Eight M8 screws of class 12.9 clamp a cast aluminium robot arm to a reducer's output. They sit on a 64 mm circle, have 13 mm heads and pull about 30 kN each, because friction alone must pass 612 N m. Something has to keep the heads from sinking into the casting. The arm's pocket is 84 mm wide at this spot, and the round seat milled into its floor is 80 mm wide and 2 mm deep. In the middle, a grease nipple stands on the axis and an 8 mm plug sits 19 mm from it; both must stay reachable. There are two such joints on each arm, so 400 a year.

Directly under a head, 30 kN would press on a ring of about 12.3 mm outside and 9 mm inside, only 56 mm². That is 540 N/mm², more than cast aluminium bears. Eight loose washers would help, but a 4 mm steel ring spreads the load further than their 1.6 mm, and is a single part to fit.

The ring is laser cut from 4 mm S700MC, with eight 9 mm holes. It is 79 mm across with a 48 mm bore, so it drops into the 80 mm seat with 0.5 mm to spare all round, and reaches at least 1 mm past the heads on both sides. Its face measures about 2,580 mm² after the holes, or 323 mm² a screw, which brings the mean pressure down to 93 N/mm². Under each head it is higher. The head bears on a circle of about 12.3 mm, and through 4 mm of steel the load spreads at about 45°, to a patch 20 mm across. Without the hole and what lies past the ring's edges, that leaves about 215 mm², so 140 N/mm². Cast A356 yields at about 165 in temper T6, so the arm needs that temper.

The ring's own face sets its steel. Round the 9 mm hole a head bears on only 56 mm², so it presses on the ring with about 540 N/mm², and S235 bears about 490. In S235 the heads would sink in and the screws lose pull. S700MC yields at 700 N/mm², so it holds them, and it is laser cut just as well.

The bore also leaves the grease points free: the plug's far edge lies 23 mm from the axis, and the ring begins at 24. The part is flat and the same on both faces, so it can't be fitted wrongly.

CAD program (CadQuery, mm):

```python
"""Pressure ring."""

import cadquery as cq

CLEAR = {3: 3.4, 4: 4.5, 5: 5.5, 6: 6.6, 8: 9, 10: 11, 12: 13.5}

OUT_PCD = 64
OUT_COUNT = 8
OUT_SCREW = 8

PRESSURE_T = 4  # sheet of S700MC; the screw heads would sink into S235
PRESSURE_D = 79
PRESSURE_BORE = 48

ring = (
    cq.Workplane("XY")
    .circle(PRESSURE_D / 2)
    .circle(PRESSURE_BORE / 2)
    .extrude(PRESSURE_T)
    .faces(">Z")
    .workplane(origin=(0, 0, PRESSURE_T))
    .polarArray(OUT_PCD / 2, 180 / OUT_COUNT, 360, OUT_COUNT)
    .hole(CLEAR[OUT_SCREW])
)

result = ring
```
